Please design the cover that closes one side of a pool cleaning robot over its belts; we need 40,000 a year. Datum: the robot's middle; x along travel, y up from the pool floor, z outward.

- Pulleys, 56 mm across at (±145, 47.5), reach z = 183.3. Their belt reaches z = 181.1; its upper run's top is at y = 74.6, and its lower run dips to y = 11.3 between them.
- The side wall's outer face is at z = 149. It offers two posts at (±66, 53), with 6 mm holes in their tops at z = 172; two slots, 15 mm wide, at x = ±42 and z = 158 to 163, through a shelf whose top is at y = 17.6; and holes for 3.5 mm screws, driven from inside, at (±104, 176).
- Lid pins, 7 mm thick, end at (±140.7, 176.3), z = 155.5. The cover must trap them.
- A handle rail fills |x| < 87 above y = 145. A cable leaves at (0, 109).
- The handle's arms fall onto the cover.

It sees sun and chlorinated water, and comes off for belt changes.

Sun and pool water point to ASA, and the hollow shape to injection moulding with a 2.5 mm wall. The face stands at z = 188, which leaves 2.2 mm between its inside and the pulleys. The rim is cut back round pulleys and belt.

A repairer can't reach the lower edge from inside, so nothing is screwed there. Two tabs, 14 mm wide, hook into the shelf's slots with 1 mm barbs. They are about 2.5 mm thick and stand free for 19 mm, from the cover's lower lip at z = 182 to the barb. The barbs ride 0.8 mm up on the shelf, so snapping in strains the tabs by 1.5 x 2.5 x 0.8 / 19² = 0.8 %. Two 5.8 mm pins enter the posts and locate the cover.

Above, two bosses with 2.8 mm pilots take the screws. Cups with a 7.4 mm bore close over the lid pins, so the hinges need no separate parts. The top is notched for the rail with 0.3 mm of play, and a bevelled window leaves the cable free. One slide from below forms the barbs.

CAD program (CadQuery, mm):

```python
"""Side cover. Names ending in _X, _Y and _Z count along the brief's z, x and y."""

from math import acos, atan2, cos, degrees, radians, sin, tan
import cadquery as cq

WALL = 2.5
DRAFT = 1
FINE_DRAFT = 0.6
GAP = 0.3
PILOT = 2.8
BOSS = 7.5
PROFILE = [(166, 126, 150), (140.4, 190.8, 36), (0, 211.8, 700)]
END_SLOPE = degrees(atan2(PROFILE[0][0] - PROFILE[1][0], PROFILE[1][1] - PROFILE[0][1]))
SEAM_Z = 173.5
SEAM_Y = PROFILE[0][0] - (SEAM_Z - PROFILE[0][1]) * tan(radians(END_SLOPE))
SEAM = cq.Plane((0, SEAM_Y, SEAM_Z), (-1, 0, 0), (0, cos(radians(END_SLOPE)), sin(radians(END_SLOPE))))
HINGE_UP, HINGE_DEEP, HINGE_PIN, HINGE_PIN_X = 5, 5, 7, 155.5
HINGE_Y, HINGE_Z = SEAM.toWorldCoords((0, HINGE_UP, -HINGE_DEEP)).toTuple()[1:]
WALL_OUT = 149
COVER_POST, COVER_POST_X, COVER_PIN, COVER_BOSS = (66, 53), 172, 5.8, (104, 176)
TAB_Y, TAB_W, TAB_X, TAB_Z, BARB_L, BARB_H = 42, 14, 163, (17.8, 20), 4, 1  # the cover's snap tabs, in slots of the side wall's shelf
RIM_X, BEVEL_X, COVER_X, COVER_EDGE = 152.2, 157, 188, 4
COVER_RIM = [(179, 15, 30), (179, 66, 30), (172, 96, 30), (167, 126, 150), (141.2, 191.6, 37), (0, 212.8, 701)]
COVER_FACE = [(178, 16, 29), (178, 68, 20), (149, 94, 16), (140, 110, 30), (98, 153, 24), (0, 166, 500)]
WINDOW = [(107, 97, 5), (119, 122, 8), (110, 158, 6), (0, 175, 350)]
RECESS = [(122, 74, 8), (146, 112, 14), (136, 196, 14), (0, 216, 300)]
SHOULDER = [(RIM_X, 102), (177, 72), (177, 34), (182, 22)]  # the rim is cut back round the pulleys: (z, y)
RAIL_Y = 87


def mirrored(half):
    """A closed outline, anticlockwise, from its right half."""
    return [*half, *((-x, y, r) for x, y, r in reversed(half) if x)]


def oblong(length, width, at=(0, 0)):
    return [(at[0] + i * length / 2, at[1] + j * width / 2, 0) for i, j in ((1, -1), (1, 1), (-1, 1), (-1, -1))]


def inset(points, by):
    """The outline moved inward; by is one distance, or one for each edge."""
    by = by if isinstance(by, list) else [by] * len(points)
    out = []
    for k, (x, y, r) in enumerate(points):
        u = (cq.Vector(x, y) - cq.Vector(*points[k - 1][:2])).normalized()
        v = (cq.Vector(*points[(k + 1) % len(points)][:2]) - cq.Vector(x, y)).normalized()
        turn, a, b = u.cross(v).z, by[k - 1], by[k]
        shift = (v * a - u * b) * (1 / turn)
        out.append((x + shift.x, y + shift.y, max(r - (a + b) / 2 * (1 if turn > 0 else -1), 0.3) if r else 0))
    return out


def outline(points, z=0):
    """The wire round an outline, its corners rounded."""
    ends, arcs = [], []
    for k, (x, y, r) in enumerate(points):
        p = cq.Vector(x, y, z)
        u, v = ((cq.Vector(*q[:2], z) - p).normalized() for q in (points[k - 1], points[(k + 1) % len(points)]))
        half = acos(u.dot(v)) / 2
        ends.append((p + u * (r / tan(half)), p + v * (r / tan(half))))
        arcs.append([cq.Edge.makeThreePointArc(ends[-1][0], p + (u + v).normalized() * (r / sin(half) - r), ends[-1][1])] if r else [])
    return cq.Wire.assembleEdges(
        [e for k in range(len(points)) for e in (cq.Edge.makeLine(ends[k - 1][1], ends[k][0]), *arcs[k])]
    )


def between(a, b, share):
    return [tuple(u + (v - u) * share for u, v in zip(p, q)) for p, q in zip(a, b)]


def lofted(*stations, ruled=True):
    """A solid through (outline, z) stations."""
    return cq.Workplane(obj=cq.Solid.makeLoft([outline(points, z) for points, z in stations], ruled))


def prism(points, z0, z1, draft):
    """The outline at z0 drawn out to z1, narrowing by the draft."""
    return lofted((points, z0), (inset(points, abs(z1 - z0) * tan(radians(draft))), z1))


def post(d, z0, z1, at=(0, 0), draft=FINE_DRAFT):
    """A round boss or hole, d across at z0, narrowing toward z1 by the draft."""
    base, way = cq.Vector(*at, z0), cq.Vector(0, 0, 1 if z1 > z0 else -1)
    h = abs(z1 - z0)
    if draft:
        return cq.Workplane(obj=cq.Solid.makeCone(d / 2, d / 2 - h * tan(radians(draft)), h, base, way))
    return cq.Workplane(obj=cq.Solid.makeCylinder(d / 2, h, base, way))


def pair(at):
    return [at, (-at[0], at[1])]


def bevel_inset(rim, face, depth):
    """How far each edge of the face moves for a wall of that depth under its bevel."""
    out = []
    for k in range(len(face)):
        a, b = (cq.Vector(*p[:2]) for p in (face[k - len(face) + 1], face[k]))
        run = sum(abs((cq.Vector(*rim[j][:2]) - b).cross((a - b).normalized()).z) for j in (k, k - len(face) + 1)) / 2
        out.append(depth * tan(atan2(COVER_X - BEVEL_X, run) / 2))
    return out


def side_shell(depth=0):
    """The side's outer body, or the room that lies so deep under it."""
    rim, face = inset(mirrored(COVER_RIM), depth), mirrored(COVER_FACE)
    face = inset(face, bevel_inset(rim, face, depth))
    start, bevel, top = (inset(rim, -0.1), RIM_X - depth), BEVEL_X - 0.45 * depth, COVER_X - depth
    if depth:
        return lofted(start, (rim, bevel), (face, top))
    edge = []
    for k in range(5):
        a = radians(20 * k)
        z = top - COVER_EDGE * (sin(radians(80)) - sin(a))
        edge.append((inset(between(rim, face, (z - bevel) / (top - bevel)), COVER_EDGE * (1 - cos(a))), z))
    return lofted(start, (rim, bevel), edge[0]).union(lofted(*edge, ruled=False))


def side_recess(depth=0):
    """The bevelled window, grown by that depth."""
    small, large = inset(mirrored(WINDOW), -1.35 * depth), inset(mirrored(RECESS), -1.35 * depth)
    return lofted((inset(small, 0.3), RIM_X - 8), (small, BEVEL_X), (between(small, large, 1.1), COVER_X + 0.1 * (COVER_X - BEVEL_X)))


def side_frame(depth=0):
    """The side's body round its window, or the room that lies so deep under it."""
    return side_shell(depth).cut(side_recess(depth))


def side_skin():
    """Cover and rail as one hollow frame."""
    window = cq.Solid.extrudeLinear(
        outline(inset(mirrored(WINDOW), -2 * WALL), RIM_X - 1), [], cq.Vector(0, 0, BEVEL_X + 0.1 - (RIM_X - 1))
    )
    return side_frame().cut(side_frame(WALL)).cut(cq.Workplane(obj=window))


def pulley_room():
    """Where the cover's rim is cut back for pulleys and belt."""
    profile = [(140, 0), (SHOULDER[-1][0], 0), *reversed(SHOULDER), (140, SHOULDER[0][1])]
    room = cq.Workplane("ZY").polyline(profile).close().extrude(220, both=True)
    return room.cut(cq.Workplane("XY", origin=(0, 95, 165)).box(296, 100, 70))


def rail_room():
    return prism(oblong(2 * (RAIL_Y + GAP), 100, at=(0, 195)), RIM_X - 2, COVER_X, -DRAFT)


cover = side_skin().cut(pulley_room()).cut(rail_room())

for at in pair(COVER_POST):
    cover = (
        cover.union(post(BOSS + 0.5, COVER_X - 1, COVER_POST_X, at))
        .union(post(COVER_PIN, COVER_POST_X, COVER_POST_X - 3, at))
        .union(post(COVER_PIN - 0.1, COVER_POST_X - 3, COVER_POST_X - 5, at, 20))
        .cut(post(PILOT, COVER_POST_X - 5, COVER_X - WALL, at))
    )

low, high = TAB_Z
for y in (-TAB_Y, TAB_Y):
    tab = prism(oblong(TAB_W + 0.5, high - low + 0.5, at=(y, (low + high) / 2)), COVER_X - 1, TAB_X - BARB_L, FINE_DRAFT)
    barb = lofted(
        (oblong(TAB_W - 1, 2 * BARB_H, at=(y, low)), TAB_X),
        (oblong(TAB_W - 1.1, 0.8, at=(y, low + 0.5)), TAB_X - BARB_L),
    )
    cover = cover.union(tab).union(barb)

for at in pair(COVER_BOSS):
    boss = post(BOSS + 0.5, WALL_OUT + 25, WALL_OUT, at).intersect(
        side_frame(1).union(post(12, WALL_OUT, BEVEL_X - 1, at, 0))
    )
    pilot = post(PILOT, WALL_OUT, WALL_OUT + 25, at).intersect(
        side_frame(WALL).union(post(12, WALL_OUT, WALL_OUT + 13, at, 0))
    )
    cover = cover.union(boss).cut(pilot)

for at in pair((HINGE_Y, HINGE_Z)):
    cover = cover.union(post(HINGE_PIN + 4.4, BEVEL_X + 6, RIM_X, at).intersect(side_shell(1)))
    cover = cover.cut(post(HINGE_PIN + 0.4, RIM_X, HINGE_PIN_X + 1, at))

result = cover
```
